The handle of a toy joystick is made of two shells, and this clip binds them across their split at the top front edge, where it also completes the handle's surface. Its recess has a flat seat 10.7 mm long and about 15 mm wide, and the handle's curved skin would pass about 6 mm above it; at the centre stands a peg 2.9 mm high, 3.2 mm along the split and 6 mm across it, half on each shell. At one end a slot 4.4 mm wide, 1.97 mm along the split and 7.4 mm deep leads to a ledge that lies 5.35 mm under the seat and starts 5.37 mm from the peg's centre. The lines inside pull along the split, but the worm that winds one of them stands across it, and pushes the shells apart with 0.56 of that line's pull, a few newtons. Handling adds to this; 120,000 a year.

What binds the shells is the peg. A pocket with only 0.05 mm of room closes round both halves, so they cannot part while the clip is seated. Each half is 3.2 x 3 mm at its root, so the worm's few newtons put less than 1 MPa of shear on it. The rest of the piece only has to keep it there.

One hook at the end does that. It is 4 mm wide and 1.1 mm thick, with its barb's ledge 5.6 mm under the seat. That leaves 0.25 mm past the shells' ledge, so the barb clicks in even when the mouldings vary. The barb overlaps by 0.68 mm, and the strain on the way in is 1.5 x 1.1 x 0.68 / 5.6² = 3.6%. This is near the limit of ABS, but the clip is fitted only a few times.

ABS, injection moulded, matches the handle's surface. The back is flat, the outside follows the handle's skin, and at 10.5 mm long the clip has 0.1 mm of room at each end.

The model, in build123d:

```python
"""Nose clip."""

import functools
import math
from bisect import bisect
from itertools import accumulate
from build123d import *

CUT = Mode.SUBTRACT
DRAFT = 1
ARM_T, BARB = 1.1, 0.6          # snap hooks
GRIP = [(62, -20, 20, 13, 2.8), (70, -20, 25, 13.3, 2.8), (84, -20, 32, 13.7, 2.7), (102, -20, 36, 14, 2.6), (114, -20, 35, 13.8, 2.6),
        (120, -19, 34, 13.6, 2.5),
        (131, -23, 31, 12.9, 2.4), (143, -28, 25, 11.7, 2.4), (151, -32, 21, 10.6, 2.4), (158, -34.5, 15, 9.4, 2.4), (170, -34, 2, 6.6, 2.4)]
GRIP_TOP = 151
CLIP_HOOK = (5.6, 4, 0.8)                       # length, width and barb


def rect(x0, x1, y0, y1, r=0):
    return [(x0, y0, r), (x1, y0, r), (x1, y1, r), (x0, y1, r)]


def outline(points, grow=0, z=0):
    """A closed outline through corners (x, y) or (x, y, radius), moved outward by grow."""
    corners = [Vector(p[0], p[1], z) for p in points]
    hand = math.copysign(1, sum(a.cross(b).Z for a, b in zip(corners, corners[1:] + corners[:1])))
    arcs = []
    for k, here in enumerate(corners):
        a, b = (here - corners[k - 1]).normalized(), (corners[(k + 1) % len(corners)] - here).normalized()
        turn = math.atan2(a.cross(b).Z, a.dot(b))
        here += Vector(a.Y + b.Y, -a.X - b.X) * (hand * grow / (1 + a.dot(b)))
        r = points[k][2] if len(points[k]) > 2 else 0
        r = r and max(r + grow * math.copysign(1, turn * hand), 0.2)
        lead = r * math.tan(abs(turn) / 2)
        arcs.append((here - a * lead, here + (b - a).normalized() * (r / math.cos(turn / 2) - r) if r else None, here + b * lead))
    edges = []
    for (start, crown, end), after in zip(arcs, arcs[1:] + arcs[:1]):
        edges += [Edge.make_three_point_arc(start, crown, end)] if crown is not None else []
        edges.append(Edge.make_line(end, after[0]))
    return Wire(edges)


def stack(points, *levels):
    """A solid through one outline at levels (z, grow)."""
    return Solid.make_loft([outline(points, grow, z) for z, grow in levels], ruled=True)


def lean(height, draft=DRAFT):
    return abs(height) * math.tan(math.radians(draft))


def block(points, z0, z1, draft=DRAFT, edge=0, grow=0):
    """The outline stands at z0 and narrows toward z1, where its edge is rounded."""
    solid = stack(points, (z0, grow), (z1, grow - lean(z1 - z0, draft)))
    return solid.fillet(edge, solid.edges().filter_by_position(Axis.Z, z1 - 0.01, z1 + 0.01)) if edge else solid


def across(points, y0, y1):
    """An outline (x, z), straight across from y0 to y1."""
    return Solid.extrude(Plane.XZ.offset(-y0) * Face(outline(points)), (0, y1 - y0, 0))


def hook(length, width, barb=BARB):
    """A snap arm that hangs from z = 0 with its front on x = 0; its barb stands out toward +X, and has a square ledge."""
    side = [(-ARM_T, 0.5), (0, 0.5), (0.06, -length), (barb, -length), (barb, -length - 0.3), (-0.3, -length - 1.6), (0.15 - ARM_T, -length - 1.6)]
    return across(side, -width, width) & block(rect(-3, 3, -width / 2, width / 2), 0.5, -length - 2, 0.7)


TO_X = Rot(0, 90, 0)


def grip_section(h, front, rear, half, n):
    """Half of a full oval across the grip, leaning in from the split for draft."""
    x, reach, slope = (front + rear) / 2, (rear - front) / 2, lean(half, 2)
    turns = [k * math.pi / 400 for k in range(401)]
    rise = [math.sin(t) ** (2 / n) if 0 < k < 400 else 0 for k, t in enumerate(turns)]
    fine = [Vector(x + (reach - slope * r) * math.copysign(abs(math.cos(t)) ** (2 / n), math.cos(t)), h, half * r) for t, r in zip(turns, rise)]
    run = [0, *accumulate((b - a).length for a, b in zip(fine, fine[1:]))]
    spots = [(bisect(run, s := run[-1] * k / 16) - 1, s) for k in range(1, 16)]
    points = [fine[0], *(fine[i] + (fine[i + 1] - fine[i]) * ((s - run[i]) / (run[i + 1] - run[i])) for i, s in spots), fine[-1]]
    ways = [Vector(-slope, 0, way * half).normalized() * (run[-1] / 16) for way in (1, -1)]
    return Wire([Edge.make_spline(points, ways, parameters=list(range(17)), scale=False), Edge.make_line(fine[-1], fine[0])])


@functools.cache
def grip_form(inset):
    """One half of the grip, through its rows at even steps; an inner form reaches past the split."""
    heights, sections = [row[0] for row in GRIP], []
    for h in range(heights[0] - 6, heights[-1] + 1, 6):
        k = min(max(bisect(heights, h) - 1, 0), len(GRIP) - 2)
        _, front, rear, half, n = (a + (b - a) * (h - heights[k]) / (heights[k + 1] - heights[k]) for a, b in zip(GRIP[k], GRIP[k + 1]))
        sections.append(Pos(0, 0, -0.5 * bool(inset)) * grip_section(h, front + 1.06 * inset, rear - 1.06 * inset, half - inset + 0.5 * bool(inset), n))
    return Solid.make_loft(sections)


def grip_bounds(inset):
    """Cuts the grip's foot, its flat top and the slope of its nose."""
    side = [(-50, GRIP[0][0] - 3), (50, GRIP[0][0] - 3), (50, GRIP_TOP + 0.3), (-15.5, GRIP_TOP + 0.3, 6), (-30.5, 164.5, 2.5), (-37, 157), (-50, 157)]
    return block(side, -1, 20, 3, 0, -inset) & block(rect(-60, 60, GRIP[0][0] + inset, 200), -2, 21, DRAFT if inset else 0)


GRIP_CLIPS = {"nose": ((-26, 152.5), 200, 10.5), "heel": ((21.5, 138.5), 15, 7.5)}


def clip_place(name):
    """Z out of the grip, Y across it."""
    (x, h), facing, _ = GRIP_CLIPS[name]
    return Pos(x, h) * Rot(0, 0, facing) * TO_X * Rot(0, 0, 90)


def clip_peg(grow):
    """Half of it stands on each shell, so the clip binds the two."""
    return block(rect(-1.6, 1.6, -3, 3, 1.5), -1, 2.9 + grow, 0, 0, grow)


name = "nose"

half, skin = GRIP_CLIPS[name][2] / 2, grip_form(0) & grip_bounds(0)
with BuildPart() as part:
    add(clip_place(name).inverse() * skin & block(rect(-half, half, -16, 16), 0, 14, 1.5))
    mirror(about=Plane.XZ)
    add(clip_peg(0.05), mode=CUT)
    add(Pos(half, 0) * hook(*CLIP_HOOK))

result = part.part
```
